Both ends of a hollow cross beam need closing, and each closure also carries equipment outside: an air box of about 2 kg at the left, a filter regulator on a bracket at the right. One design should serve both ends, 600 a year.

The beam's end is 85 mm high and 105 mm deep. Take its mid-height and its front edge as datum. The beam offers M4 threads 36.5 mm above and below the middle, 64 and 99 mm from the front. The air box lies flat against the closure and takes M4 screws 15 mm above and below the middle, 48 and 88 mm from the front; the bracket uses the lower pair. Valve leads, one 6 mm and two 4 mm air tubes pass between the beam and the air box 31 mm above and below the middle, 45 mm from the front, through grommets for 12 x 22 mm openings.

A flat plate is enough, laser cut from 5052-H32 and powder coated. It copies the beam's outline, 85 x 105 mm with 1 mm corners.

Four countersunk M4 screws hold it to the beam, because the air box has to lie flat over them. That sets the thickness. At 4 mm, the heads sink about 2.5 mm and leave 1.5 mm of metal beneath. The same 4 mm gives the outer M4 threads more than five pitches, so no nuts are needed inside the closed beam.

Two openings of 12 x 22 mm pass the leads below and the air tubes above. All holes are mirrored about mid-height, so the plate fits either end of the beam when turned round. The price of one design is that the right end has two threads and the openings without a use.

The load is small: 20 N at about 50 mm is 1 N m, which over the 30 mm between the screw rows is 33 N, shared by two screws.

CAD program (FreeCAD, mm):

```python
"""Beam end. x points out of the beam, y runs along its height from the middle, and z points forward, with the beam's front edge at z = 26."""

import FreeCAD as App
import Part
from FreeCAD import Vector

CLEAR = {3: 3.4, 4: 4.5, 5: 5.5, 6: 6.6}
SUNK_HEAD = 2.24  # times the thread's diameter
BEAM_H, BEAM_D, BEAM_END_T, X_SEAT_Y = 85, 105, 4, 26
BEAM_BACK = X_SEAT_Y - BEAM_D
BEAM_PORT_V, BEAM_PORT_W = 36.5, [-38, -73]
END_TAP_V, END_TAP_W, END_WAY, END_WAY_AT = 15, [-22, -62], (12, 22), (31, -19)
X = Vector(1, 0, 0)
BOTH = (-1, 1)


def drill(points, way, d, depth):
    return [Part.makeCylinder(d / 2, depth, p, way) for p in points]


def tap(points, way, m, depth):
    """Tapped holes."""
    return drill(points, way, m, depth)


def countersink(points, way, m, depth):
    rim = SUNK_HEAD * m / 2
    cones = [Part.makeCone(rim, m / 2, rim - m / 2, p, way) for p in points]
    return drill(points, way, CLEAR[m], depth) + cones


def pad(points, size, radius, height):
    """Rounded rectangles, raised from the YZ plane."""
    pads = []
    for y, z in points:
        box = Part.makeBox(height, size[0], size[1], Vector(0, y - size[0] / 2, z - size[1] / 2))
        corners = [e for e in box.Edges if e.BoundBox.XLength > height / 2]
        pads.append(box.makeFillet(radius, corners))
    return pads


def grid(xs, ys, zs):
    """Every point that the given values make."""
    xs, ys, zs = [s if isinstance(s, list) else [s] for s in (xs, ys, zs)]
    return [Vector(x, y, z) for x in xs for y in ys for z in zs]


def pair(apart, middle=0):
    return [middle - apart / 2, middle + apart / 2]


end = pad([(0, BEAM_BACK + BEAM_D / 2)], (BEAM_H, BEAM_D), 1, BEAM_END_T)[0]
cuts = pad([(s * END_WAY_AT[0], END_WAY_AT[1]) for s in BOTH], END_WAY, 4, BEAM_END_T)
cuts += countersink(grid(BEAM_END_T, pair(2 * BEAM_PORT_V), BEAM_PORT_W), -X, 4, BEAM_END_T)
cuts += tap(grid(BEAM_END_T, pair(2 * END_TAP_V), END_TAP_W), -X, 4, BEAM_END_T)
for tool in cuts:
    end = end.cut(tool)

result = end.removeSplitter()
Part.show(result)
```
